Two spring balancers hang from the top of a turning post on a bench stand. This piece joins their cross bar to the post. Heights are from the post's top face.

- Post: 25 mm h6, with an M6 thread 15 mm deep in its end.
- Cross bar: 12 mm round, horizontal, its axis 24 mm up and crossing the post's axis. It must not slide or turn.
- Balancers: one 40 mm in front of the axis, one 90 mm behind. Each loads the bar with about 35 N, rope pull included.
- The piece turns with the post, so that the ropes stay plumb.
- It is assembled on the bench with hexagon keys, from above or from the side.
- 200 a year; dry indoor air.

The uneven arms of the bar put 35 × (0.09 − 0.04) = 1.75 N m on the post's end, so the piece needs a proper socket as well as a screw. It is turned from 6061 bar, 30 mm across and 50 mm long, with a 25 mm socket 15 mm deep.

Above the socket a 4 mm web takes the M6 screw that draws the hanger down onto the post. The bore over it is 18.5 mm wide, which lets in the screw's 10 mm head and a 14 mm washer. The screw goes in first, then the bar passes above its head.

The bar's 12.1 mm hole is drilled across, 39 mm from the lower end. A hole for an M3 set screw runs down from the top inside the 5.75 mm wall, 12.1 mm from the axis, and meets the bar from above. It stops the bar from sliding or turning without a second cross hole.

The model, in CadQuery:

```python
"""Hanger. The origin lies on the axis at its lower end, 15 mm below the post's top face; z points up and y to the rear."""

import cadquery as cq


def length(rows):
    return round(sum(row[1] for row in rows), 3)


EDGE = 0.3  # lead-in on the ends of turned pieces
CLEAR = {2: 2.4, 2.5: 2.9, 3: 3.4, 4: 4.3, 5: 5.5, 6: 6.6}  # ISO 273
OVER = 0.006  # of a journal in its bearing: ISO 286 k5
BENCH_Z = 6  # the foot bolts reach this far into the bench
COLUMN_D, COLUMN_Z = 25, 2.5
COLUMN = [(17, 2), (16.2, 1.1), (17, 10), (19.5, 32.4), ((19.5, 20 + OVER), 1), (20 + OVER, 7.5), (COLUMN_D, 647.5)]  # groove for DIN 471 17
HANGER, HANGER_BORE = [(30, 50)], [(COLUMN_D, 15), (CLEAR[6], 4), (18.5, 31)]
HANGER_Z = BENCH_Z + COLUMN_Z + length(COLUMN) - HANGER_BORE[0][1]
HANGER_SET_Y = 12.1
BALANCER_X = 32
BALANCER_Z = 672
SHAFT_HOLE = 12.1
LUG_HOLE = (-BALANCER_X, 62)
BAR_Z = BALANCER_Z + LUG_HOLE[1]

post_bore, screw_hole, top_bore = HANGER_BORE

hanger = (
    cq.Workplane("XY")
    .circle(HANGER[0][0] / 2)
    .extrude(length(HANGER))
    .faces(">Z")
    .workplane()
    .cboreHole(screw_hole[0], *top_bore)
    .faces("<Z")
    .workplane()
    .hole(*post_bore)
    .faces("<Z or >Z")
    .edges()
    .chamfer(EDGE)
)

shaft_hole = (
    cq.Workplane("XZ", origin=(0, 0, BAR_Z - HANGER_Z))
    .circle(SHAFT_HOLE / 2)
    .extrude(HANGER[0][0], both=True)
)
set_hole = (
    cq.Workplane("XY", origin=(0, HANGER_SET_Y, BAR_Z - HANGER_Z))
    .circle(3 / 2)
    .extrude(length(HANGER))
)

result = hanger.cut(shaft_hole).cut(set_hole)
```
